Design the turning table under a small pneumatic rotary drive; it carries a tool plate with 7 kg. The datum is the shaft axis at the lower bearing's underside, heights counted downward. The 12 mm shaft ends at 24 mm, with an M5 thread and a 4 mm key that stands 7.5 mm from the axis. The table is clamped against the bearing's inner ring, 19.2 mm outside, and must not touch the outer ring. The housing leaves a room of 25 mm diameter to 3 mm, then 42 mm diameter to its underside at 21 mm. Two shock absorbers, 27 mm to either side of the axis and at 9 mm, each take 0.55 J over 5 mm and then act as fixed stops, on a plane 4 mm in front of it; something on the table must strike them half a turn apart, in a clearance of 34.5 mm radius. The tool plate has M6 screws at (±28, ±12) and 5 mm dowels at ±31 mm. Drive torque is 1.57 N m; 300 a year.

The part is a disc on a hub, so it is turned from 6061, which keeps the swinging mass low. The key's way is broached.

The hub is 40 mm in diameter, 1 mm clear of the housing all round. Its top steps down to 19 mm for the last 3.5 mm and so presses on the inner ring alone. From below, an 18 mm recess takes a washer and the M5 screw. The bore is 24.5 mm long, 0.5 mm more than the shaft, so the screw always pulls the hub tight.

For the stops the hub's side has a reamed hole, 8.4 mm deep, for a pressed-in 8 mm dowel. The dowel's radius of 4 mm matches the stops' plane and gives exactly half a turn. At rest it bears 1.57 / 0.027 = 58 N. While an absorber brakes the table it bears 0.55 / 0.005 = 110 N on average; even twice that, 7.6 mm outside the hole, bends the dowel with only 220 × 7.6 / 50.3 = 33 MPa.

The disc is 76 mm across and 10 mm thick. That gives the M6 threads 10 mm of engagement, and it turns 4 mm below the housing.

CAD program (CadQuery, mm):

```python
"""Rotary table. Its origin is on the axis at the disc's top face, 25 mm below the bearing's underside; z points up."""

import cadquery as cq

LEAD_IN = 0.4
REAM_STOCK = 0.2
DRILL_POINT = 0.18  # length of a 140 degree point, in diameters


def tight(d):
    """The reamed hole that a pin of this size is pressed into."""
    return d - (0.03 if d > 3 else 0.02)


SWING_STOP_Z = -48  # this, the bearing's z and DISC_TOP are heights from the top of the drive's housing
LOWER_BEARING_Z = -39
LUG_D = 8
LUG_LENGTH = 22
LUG_REACH = 33
LUG_SPOT_FACE = 0.6
HUB_D = 40
DISC_TOP, DISC_D, DISC_T = -64, 76, 10
SHAFT_END_D = 12
KEY_W = 4
KEYWAY_TOP = 7.8
HUB_TOP, WASHER_SEAT = LOWER_BEARING_Z - DISC_TOP, 0.5
HUB_SHOULDER = HUB_TOP - 3.5
LUG_Z = SWING_STOP_Z - DISC_TOP
DISC_PROFILE = [
    (18 / 2, -DISC_T),
    (DISC_D / 2 - 0.5, -DISC_T),
    (DISC_D / 2, -DISC_T + 0.5),
    (DISC_D / 2, -0.5),
    (DISC_D / 2 - 0.5, 0),
    (HUB_D / 2, 0),
    (HUB_D / 2, HUB_SHOULDER - 0.3),
    (HUB_D / 2 - 0.3, HUB_SHOULDER),
    (19 / 2, HUB_SHOULDER),
    (19 / 2, HUB_TOP - 0.3),
    (19 / 2 - 0.3, HUB_TOP),
    (SHAFT_END_D / 2 + LEAD_IN, HUB_TOP),
    (SHAFT_END_D / 2, HUB_TOP - LEAD_IN),
    (SHAFT_END_D / 2, WASHER_SEAT),
    (18 / 2, WASHER_SEAT),
]
TOOL_SCREWS = [(-28, -12), (-28, 12), (28, -12), (28, 12)]
TOOL_DOWELS = [(-31, 0), (31, 0)]


def reamed(d, depth):
    """What a blind reamed hole takes away, from its mouth at the origin along +z."""
    core, deep = d - REAM_STOCK, depth + 1
    profile = [
        (0, 0),
        (d / 2 + LEAD_IN, 0),
        (d / 2, LEAD_IN),
        (d / 2, depth),
        (core / 2, depth),
        (core / 2, deep),
        (0, deep + DRILL_POINT * core),
    ]
    return cq.Workplane("XZ").polyline(profile).close().revolve(360, (0, 0, 0), (0, 1, 0))


table = cq.Workplane("XZ").polyline(DISC_PROFILE).close().revolve(360, (0, 0, 0), (0, 1, 0))

screw_holes = (
    cq.Workplane("XY", origin=(0, 0, -DISC_T))
    .pushPoints(TOOL_SCREWS)
    .circle(6 / 2)
    .extrude(DISC_T)
)
table = table.cut(screw_holes)

for x, y in TOOL_DOWELS:
    table = table.cut(reamed(tight(5), 6).translate((x, y, -DISC_T)))

spot_face = (
    cq.Workplane("YZ", origin=(-HUB_D / 2, 0, LUG_Z))
    .circle((LUG_D + 2) / 2)
    .extrude(LUG_SPOT_FACE)
)
lug_hole = (
    reamed(tight(LUG_D), HUB_D / 2 - LUG_SPOT_FACE + LUG_LENGTH - LUG_REACH)
    .rotate((0, 0, 0), (0, 1, 0), 90)
    .translate((LUG_SPOT_FACE - HUB_D / 2, 0, LUG_Z))
)
table = table.cut(spot_face).cut(lug_hole)

keyway = cq.Workplane("XY").box(KEYWAY_TOP, KEY_W, HUB_TOP, centered=(False, True, False))
table = table.cut(keyway)

result = table
```
